A motor control board rides beside the camera on a tilting cradle and needs a housing.

- Board: 92 x 62 x 1.6 mm, M3 holes 84 x 54 mm apart. Its leads need 80 mm above it to rise and turn.
- Below: the cradle's floor, with four M4 screws from underneath, 110 x 60 mm apart. The roof is 185 mm above that floor.
- Above: a flat lid with four M4 screws on the same pattern, opened often for service.
- Three separate leads leave toward the tilt motor, on a long side, each through a 10 mm rubber grommet for a 2 mm wall. A thicker bundle leaves at the back and must come out with its plugs on.
- The camera mostly looks downward. Rain may get in and must not stand.
- Ten a year, -10 to +40 °C.

Ten a year rule out a mould, and bent sheet would need separate posts and bosses. Sintered PA12 gives walls, posts and bosses in one piece without tools.

The box is 122 x 72 x 108 mm with 2 mm walls. Solid posts in the corners run the full height and take melted-in M4 inserts at both ends, for the floor below and the lid above; brass threads stand repeated opening. Four bosses hold the board 7 mm above the box's floor, clear of water, and leave 97 mm above it.

The three 10 mm grommet holes sit at 94 mm height, where the leads have already turned. At the back a notch 30 mm wide and 22 mm deep is open at the top, so the bundle lifts out with its plugs once the lid is off.

When the camera looks down, water runs to the front of the floor. The 3 mm drain is there, but the cradle's floor still needs a hole under it.

The part in build123d (millimetres):

```python
"""Head box. Holds the tilt axis's servo board; cables leave by three grommets on the drive's side, and by a notch at the back."""

from build123d import *

GROMMET_HOLE = 10
SERVO_BOARD = (92, 62)
BOARD_MARGIN = 4
BOX = (122, 72, 108)
BOX_WALL = 2
BOX_BOSS = 9
BOX_GROMMETS = [(x, 94) for x in (-28, -6, 20)]
BOX_SCREWS = (BOX[0] / 2 - 6, BOX[1] / 2 - 6)
UP, DOWN = (Align.CENTER, Align.CENTER, Align.MIN), (Align.CENTER, Align.CENTER, Align.MAX)


def level(z, facing=1):
    """The plane at height z, facing up or down."""
    return Plane((0, 0, z), (1, 0, 0), (0, 0, facing))


def corners(x, y, about=(0, 0)):
    return [(about[0] + a * x, about[1] + b * y) for a, b in ((1, 1), (-1, 1), (-1, -1), (1, -1))]


def board_holes(size, about=(0, 0)):
    return corners(size[0] / 2 - BOARD_MARGIN, size[1] / 2 - BOARD_MARGIN, about)


def holes(face, points, d, depth):
    with Locations(face), Locations(*points):
        Cylinder(d / 2, depth, align=DOWN, mode=Mode.SUBTRACT)


BOX_SIDE = Plane((0, BOX[1] / 2, 0), (-1, 0, 0), (0, 1, 0))

length, width, height = BOX
with BuildPart() as part:
    with BuildSketch():
        RectangleRounded(length, width, 6)
    extrude(amount=height)
    with BuildSketch(level(BOX_WALL)):
        RectangleRounded(length - 2 * BOX_WALL, width - 2 * BOX_WALL, 3)
        with Locations(*corners(length / 2 - 5, width / 2 - 5)):
            RectangleRounded(12, 12, 4, mode=Mode.SUBTRACT)
    extrude(amount=height, mode=Mode.SUBTRACT)
    with Locations(*board_holes(SERVO_BOARD)):
        Cylinder(4, BOX_BOSS, align=UP)
    holes(level(BOX_BOSS), board_holes(SERVO_BOARD), 4, 6.5)
    for face in (level(height), level(0, -1)):
        holes(face, corners(*BOX_SCREWS), 5, 9)
    with BuildSketch(Plane.YZ.offset(-length / 2)), Locations((0, height)):
        RectangleRounded(30, 44, 8)
    extrude(amount=BOX_WALL, mode=Mode.SUBTRACT)
    holes(BOX_SIDE, BOX_GROMMETS, GROMMET_HOLE, BOX_WALL)
    holes(level(BOX_WALL), [(length / 2 - 5, 0)], 3, BOX_WALL)  # drain

result = part.part
```
